We need the cover for the service opening at the rear of a robot arm's shoulder joint, 200 a year. Datum: the joint's axis on the casting's machined rim, x toward the square end.

- Outside, the rim runs from x = -119 to 148 mm and to y = ±119, half-round (R119) at -x and with R35 corners at +x. The cover follows this outline. The casting's square end has draft to both sides, so at y = 0 its rim stands out 1.8 mm further; its outer edge is broken 0.4 mm.
- The opening lies 20 mm inside that all round (R99 and R15). Its wall is straight for 12 mm, with a 1 mm chamfer at the mouth.
- M4 threads, 9 mm deep, are at (-108, 0), (0, ±108) and (130, ±101).

It keeps out dust and splashes (IP54) and carries no more than a hand's push. People work beside it, so nothing may catch or cut. A fitter must get it off with hand tools after years shut, without scratching the sealing faces.

A flat cover at 200 a year doesn't repay a casting pattern, so it is milled from 6061 plate and painted.

The plate is 8 mm thick. A lip 7 mm deep enters the opening with 0.1 mm of play and carries an O-ring of 2.5 mm cord. The groove leaves 1.95 mm for it, a squeeze of 22%; if the lid sits 0.1 mm to one side, that stays between 18 and 26%. The groove starts 2 mm below the rim, clear of the casting's chamfer.

Behind the lip a pocket goes 4 mm into the plate and leaves 4 mm, enough for a hand's push.

Counterbores of 8 x 4.5 mm hide the M4 heads and leave 3.5 mm under them. The upper edge is rounded 3 mm; the lower edge and the counterbores' mouths are broken 0.4 mm. Two notches, 1.5 mm high, on opposite sides take a blade, which then levers on the outer rim and not on the sealing faces. Unbroken, each notch leaves a sharp edge about 11 mm long in the cover's side, where a hand passes, so its upper edge and its two ends there are broken 0.4 mm too.

The part in CadQuery (millimetres):

```python
"""Shoulder lid."""

import math
import cadquery as cq


class Outline:
    """A rounded rectangle from x0 to x1, with corner radii r0 and r1 at these ends: also a circle, an oblong or a D."""

    def __init__(self, x0, x1, half, r0, r1):
        self.x0, self.x1, self.half, self.r0, self.r1 = x0, x1, half, r0, r1

    def grown(self, by):
        return Outline(self.x0 - by, self.x1 + by, self.half + by, max(self.r0 + by, 0), max(self.r1 + by, 0))


def polar(radius, angle):
    return radius * math.cos(math.radians(angle)), radius * math.sin(math.radians(angle))


LID_SCREW, CLEAR, SINK = 4, 4.5, 8
LEAD_IN = 0.5
EDGE = 0.4  # cut edges that a hand meets are broken so far
LID_T, LID_ROUND = 8, 3
LID_LIP = 7
LID_LIP_W = 4.5
LID_PLAY = 0.1
LID_POCKET = 4
PRY_D, PRY_BITE, PRY_H, PRY_ANGLES = 12, 4, 1.5, (60, 240)  # notches under the rim, for a blade to lever the lid off its O-ring
GLAND = 1.95
GROOVE_W = 3.3
GROOVE_Z = -3.7

LARGE_D = 238
SQUARE_END, SQUARE_ROUND = 148, 35
RIM = 20
LID_AT = [(-108, 0), (0, 108), (0, -108), (130, 101), (130, -101)]

rear = Outline(-LARGE_D / 2, SQUARE_END, LARGE_D / 2, LARGE_D / 2, SQUARE_ROUND)
opening = rear.grown(-RIM)
lid_lip = opening.grown(-LID_PLAY)


def pry_at(o):
    """The middles of the lid's two notches, on opposite corners."""
    a, c = PRY_ANGLES
    out = PRY_D / 2 - PRY_BITE
    (x1, y1), (x0, y0) = polar(o.r1 + out, a), polar(o.r0 + out, c)
    return [(o.x1 - o.r1 + x1, o.half - o.r1 + y1), (o.x0 + o.r0 + x0, o.r0 - o.half + y0)]


def outline(o, z=0):
    left, right = o.x0 + o.r0, o.x1 - o.r1
    return (
        cq.Workplane("XY", origin=(0, 0, z))
        .moveTo(left, -o.half)
        .lineTo(right, -o.half)
        .tangentArcPoint((o.r1, o.r1))
        .lineTo(o.x1, o.half - o.r1)
        .tangentArcPoint((-o.r1, o.r1))
        .lineTo(left, o.half)
        .threePointArc((o.x0, 0), (left, -o.half))
        .close()
    )


def pry_breaks(o):
    """What breaks the notches' edges in the lid's side: each piece widens from its notch to the rim, upward and to both ends."""
    r, breaks = PRY_D / 2, []
    for at, rim, angle in zip(pry_at(o), (o.r1, o.r0), PRY_ANGLES):
        c = rim + r - PRY_BITE  # from the middle of the rim's arc to the notch's
        a, b = (math.degrees(math.acos((c * c + p * p - q * q) / (2 * c * p))) for p, q in ((rim, r), (r, rim)))  # the notch's end, seen from both middles
        x1, y1 = polar(rim, a + math.degrees(EDGE / rim))  # the break starts so far along the rim
        x0, y0 = polar(r, b - math.degrees(EDGE / r))  # and ends so far into the notch
        slope = (y1 - y0) / (x1 - c + x0)
        tip, end = x1 - y1 / slope, rim + 1
        half = (end - tip) * slope
        cone = cq.Solid.makeCone(
            rim - PRY_H - EDGE - 1, rim + EDGE + 1, PRY_H + 2 * EDGE + 2, cq.Vector(0, 0, -1), cq.Vector(0, 0, 1)
        ).rotate(cq.Vector(0, 0, 0), cq.Vector(0, 0, 1), 180)  # turns the cone's seam away from the notch
        flare = (
            cq.Workplane("XY")
            .polyline([(tip, 0), (end, -half), (end, half)])
            .close()
            .extrude(PRY_H + 2 * EDGE)
            .cut(cq.Workplane(obj=cone))
        )
        breaks.append(flare.translate((-c, 0, 0)).rotate((0, 0, 0), (0, 0, 1), angle).translate((*at, 0)))
    return breaks


plate = (
    outline(rear)
    .extrude(LID_T)
    .faces(">Z").edges().fillet(LID_ROUND)
    .faces("<Z").edges().chamfer(EDGE)
)
lip = outline(lid_lip, -LID_LIP).extrude(LID_LIP).faces("<Z").edges().chamfer(LEAD_IN)
groove = (
    outline(opening, GROOVE_Z)
    .extrude(GROOVE_W / 2, both=True)
    .cut(outline(opening.grown(-GLAND), GROOVE_Z).extrude(GROOVE_W / 2, both=True))
)
pocket = outline(lid_lip.grown(-LID_LIP_W), -LID_LIP).extrude(LID_LIP + LID_POCKET)
notches = cq.Workplane("XY").pushPoints(pry_at(rear)).circle(PRY_D / 2).extrude(PRY_H)

piece = plate.union(lip).cut(groove).cut(pocket).cut(notches)
for flare in pry_breaks(rear):
    piece = piece.cut(flare)

# screws
result = (
    piece.faces(">Z")
    .workplane(origin=(0, 0, LID_T))
    .pushPoints(LID_AT)
    .cboreHole(CLEAR, SINK, LID_SCREW + 0.5)
    .faces(">Z")
    .edges(cq.selectors.RadiusNthSelector(0))
    .chamfer(EDGE)
)
```
